Needed: 100 side covers a year, two per machine, for the upper part of a printer's frame. Behind them are a filament spool and an electrics compartment that has its own walls.

Measure across from the middle of the 430 mm wide side, and up from the top edge of the window below.

1. Frame members are 30 mm wide, with open 8.2 mm slots that take M6 nuts anywhere along their length. Slot centres run level at 15.5 and 295.5 mm, and upright at 200 mm to each side.
2. The frame's top, where the lid lies, is at 310.5 mm.
3. The cover must not touch the window, which grows with heat.
4. It carries nothing but its own weight and a hand leaning on it.
5. If it conducts, it must be earthed through the frame.
6. The same piece should fit left and right.

With no load to carry, this can be a plain skin: 1.5 mm 5052-H32, cut by laser and powder coated white. It is 430 x 309.5 mm, flush with the frame's top and sides, and stops 1 mm above the window. The corners are rounded to 8 mm so that they don't catch a hand.

Ten M6 screws hold it, in 6.6 mm holes. Three sit on each level slot, at 0 and ±157 mm. Two more sit on each upright, at 59.5 and 251.5 mm, so no edge is left unsupported for more than 157 mm between level-slot screws or 192 mm between upright ones. Two 3 mm holes lie halfway between the upright pairs.

The pattern is symmetrical about the middle, so one piece fits both sides. Powder coat insulates, so the screws' seats are masked: bare metal under the screw heads starts the earth path. The nuts must also bite through the profile's anodising, which is to be tested.

The model, in OpenSCAD:

```openscad
// Hood side.

$fn = 96;

BOTH = [-1, 1];
CLEAR_6 = 6.6;  // clearance holes
WIDTH = 430;  // across and deep
BAR = 30;  // slotted profile 30 x 30, slot 8
MID = (WIDTH - BAR) / 2;
TOP = 830;
Z_SILL = 535;
Z_TOP = 815;
SKIN = 1.5;
PANEL_ROUND = 8;
HOOD_LOW = 520.5;
SCREW_ROW = [-157, 0, 157];
HOOD_SCREWS = concat(
    [for (x = SCREW_ROW, z = [Z_SILL, Z_TOP]) [x, z]],
    [for (s = BOTH, z = [579, 771]) [s * MID, z]]
);
HOOD_PIN_HOLES = [for (s = BOTH) [s * MID, 675]];

function about(size, middle = 0) = [middle - size / 2, middle + size / 2];

// Holes in a sketch.
module circles(points, d) {
    for (p = points)
        translate(p) circle(d = d);
}

// A rectangle in a sketch, from its spans.
module rectangle(x, y, r = 0) {
    offset(r = r) offset(delta = -r)
        translate([x[0], y[0]]) square([x[1] - x[0], y[1] - y[0]]);
}

// An upright panel: its sketch's y counts from the floor, and the panel's origin is its lower edge.
module upright(low) {
    translate([0, -low, 0])
        linear_extrude(height = SKIN) children();
}

module side() {
    upright(HOOD_LOW)
        difference() {
            rectangle(about(WIDTH), [HOOD_LOW, TOP], PANEL_ROUND);
            circles(HOOD_SCREWS, CLEAR_6);
            circles(HOOD_PIN_HOLES, 3);
        }
}

side();
```
